The sides of a machine cabinet are closed by fixed panels, which should look like the doors at its front: flat, flush and with even seams.

A panel sits between a sill and a rail whose facing surfaces are 510 mm apart. Panels stand in pairs in openings 937.5 mm wide, with a 3 mm seam between the two and half of that beside the uprights. The outer face is level with the frame's. Sill and rail each have a T-slot for M6 nuts, centred 22.5 mm behind that face, and screws go in from inside the cabinet. Depth behind the face is limited to 45 mm.

Nothing hangs on the panel; it only has to feel firm and not rattle. The paint must stand up to wiping. The cabinet holds 230 V equipment and its frame is anodised aluminium, so each panel must be earthed; the frame's own earth screw is on the inside of the rear sill. Frames vary by a few tenths of a millimetre. Annual need: 96.

A flat sheet would drum and has no edge to screw through from inside, so this is a shallow pan: 1.5 mm DC01, laser-cut, folded on four sides and powder coated.

The face is 465.75 mm wide, which gives the 3 mm seam. It is 509.5 high, 0.5 less than the opening, so a fold that comes out slightly large still goes in. Shims at the upper screws take up the rest.

The top and bottom flanges are 35 mm deep. Their 6.6 mm holes sit at 22.5, on the slots' line and 12.5 mm from the flange's edge. Two screws at the top and two below hold the panel. They don't surely earth it, because the powder coat and the frame's anodising both insulate. So one lower screw of each panel also clamps a toothed M6 earth lug, which bites through the coat, with a lead of its own to a ten-way earth bar in the cabinet. Eight ways take the panels' leads, and a ninth the lead to the mains earth terminal. The frame's earth screw can't take these leads: a cabinet has eight such panels, and eight lugs of 1.4 mm make 11.2 mm, on a screw only 12 mm long. The panel's holes stay as they are. The cabinet's model still lacks the lugs, the bar and the nine leads, of 2.5 mm2 copper; they are asked of the designer of the cabinet's electrics, and the mains stays off until they are all fitted.

The side flanges carry no screws and only stiffen the edges, so 20 mm is enough. Flanges stop short of the corners, which need no welding.

CAD program (FreeCAD, mm):

```python
"""Cabinet side panel, lying on its outer face: y is up when it is fitted, and z runs into the cabinet."""

import math
import FreeCAD as App
import Part
from FreeCAD import Vector

CLEAR = {2: 2.4, 3: 3.4, 4: 4.5, 5: 5.5, 6: 6.6, 8: 9, 12: 13.5}
BAR = 45
HALF = BAR / 2
TOP, SILL = 810, 120
CABINET = (2540, 2100)
CORNER_H = TOP - BAR - SILL
POST_H = {2: CORNER_H - 3 * BAR, 1: CORNER_H - 2 * BAR}  # under a head rail of two cells, of one
SHEET, FLANGE, SIDE_FLANGE, SEAM = 1.5, 35, 20, 3
PANEL_BOLT = 80  # from each end
PAN_PLAY = 0.5  # a folded pan is this much smaller than its opening; shims, chosen to suit, fill it at the screws
Y, Z = Vector(0, 1, 0), Vector(0, 0, 1)


def polar(r, degrees):
    return r * math.cos(math.radians(degrees)), r * math.sin(math.radians(degrees))


def head_cells(length):
    return 2 if length in CABINET else 1


def flange(reach, length, height, t, degrees, r=None):
    """A square bend of inner radius r, or else t, whose outside lies reach from the origin along degrees."""
    r = r or t
    bend = r + t

    def point(x, z):
        return Vector(x, -length / 2, z)

    def on_bend(radius, angle):
        x, z = polar(radius, angle)
        return point(reach - bend + x, bend + z)

    def line(a, b):
        return Part.LineSegment(a, b).toShape()

    def arc(radius, start, end):
        return Part.Arc(*[on_bend(radius, a) for a in (start, (start + end) / 2, end)]).toShape()

    foot, inner_foot = point(reach - bend - 1, 0), point(reach - bend - 1, t)
    tip, inner_tip = point(reach, height), point(reach - t, height)
    profile = Part.Wire([
        line(foot, on_bend(bend, -90)),
        arc(bend, -90, 0),
        line(on_bend(bend, 0), tip),
        line(tip, inner_tip),
        line(inner_tip, on_bend(r, 0)),
        arc(r, 0, -90),
        line(on_bend(r, -90), inner_foot),
        line(inner_foot, foot),
    ])
    return Part.Face(profile).extrude(Y * length).rotated(Vector(0, 0, 0), Z, degrees)


def pan(w, h, t, ends, sides):
    """A face on z = 0 with four flanges: ends high at +-y, sides high at +-x."""
    face = Part.makeBox(w - 4 * t, h - 4 * t, t, Vector(2 * t - w / 2, 2 * t - h / 2, 0))
    flanges = []
    for degrees in (0, 180):
        flanges.append(flange(w / 2, h - 4 * t, sides, t, degrees))
        flanges.append(flange(h / 2, w - 4 * t, ends, t, degrees + 90))
    return face.multiFuse(flanges).removeSplitter()


def leaf(length):
    """Width and height of the opening that one door or panel fills."""
    cells = head_cells(length)
    return ((length - 5 * BAR) / 4 if cells == 2 else length - 2 * BAR), POST_H[cells]


def panel_bolts(length):
    return [s * (leaf(length)[0] / 2 - PANEL_BOLT) for s in (-1, 1)]


def make_panel(length):
    w, h = leaf(length)
    panel = pan(w - SEAM, h - PAN_PLAY, SHEET, FLANGE, SIDE_FLANGE)
    for x in panel_bolts(length):  # one lower screw also clamps the earth lug
        panel = panel.cut(Part.makeCylinder(CLEAR[6] / 2, 2 * h, Vector(x, -h, HALF), Y))
    return panel


result = make_panel(CABINET[1])
Part.show(result)
```
